A cable tray runs along the left side of a machine bed, and three of these arms carry it, 530 mm apart.

Take the outer face and the underside of the bed's side beam as datum. The beam is a steel tube 180 mm wide with 12 mm corner radii, and its underside is free for the arm. The tray's flat floor lies 50 mm below that underside and reaches from 55 to 241 mm outward. It has 8 mm weld holes at 113 and 183 mm out, centred on each arm.

Tray, chain and lines weigh about 25 kg in all. What counts is the fitter who steps on the edge: allow 1000 N at the outer end of one arm. Splash water reaches it. Yearly need: 600.

With 1000 N at the tip, this is a cantilever that should be deep at the beam and shallow outside. A flat profile laser-cut from 10 mm S235 gives that shape in one cut and is welded in place. The 10 mm edge also backs the tray's 8 mm weld holes.

The upper edge starts 12 mm inside the beam's outer face, where the tube's corner radius ends, and follows the flat underside for 148 mm. That is the weld length. It then steps down 50 mm to the tray's level, with a 10 mm radius in the inner corner.

Under the tray the arm tapers from 50 mm deep at the root to 20 mm at the tip. The highest stress is where it is 40 mm deep, 169 mm from the tip: 169,000 / (10 × 40² / 6) = 63 MPa. A bar 20 mm deep throughout would see 380 MPa at the root.

The model, in OpenSCAD:

```openscad
// Tray arm.

$fn = 96;

BED_IN = 835;
SIDE_TOP = 585;
SIDE_TUBE = [180, 200, 6];
BED_OUT = BED_IN + SIDE_TUBE[0];
SIDE_Z = SIDE_TOP - SIDE_TUBE[1];
Y_CHAIN_X = -1163;
Y_TRAY = [186, 1370, 35];
Y_TRAY_Z = 335;
ARM_T = 10;
ARM_ROOT = 160;
ARM_DEPTH = 100;
ARM_TIP = 20;

// Hangs under the side beam, and carries the cable tray. The origin is at the beam's outer face and underside; outward is -X
module tray_arm() {
    root = 2 * SIDE_TUBE[2];
    tip = Y_CHAIN_X - Y_TRAY[0] / 2 + BED_OUT;
    seat = Y_TRAY_Z - SIDE_Z;

    rotate([90, 0, 0])
        linear_extrude(height = ARM_T, center = true)
            // rounds the inner corner between the beam and the tray seat
            offset(r = -ARM_T) offset(delta = ARM_T)
                polygon([
                    [ARM_ROOT, 0],
                    [root, 0],
                    [root, seat],
                    [tip, seat],
                    [tip, seat - ARM_TIP],
                    [root, -ARM_DEPTH],
                    [ARM_ROOT, -ARM_TIP]
                ]);
}

tray_arm();
```
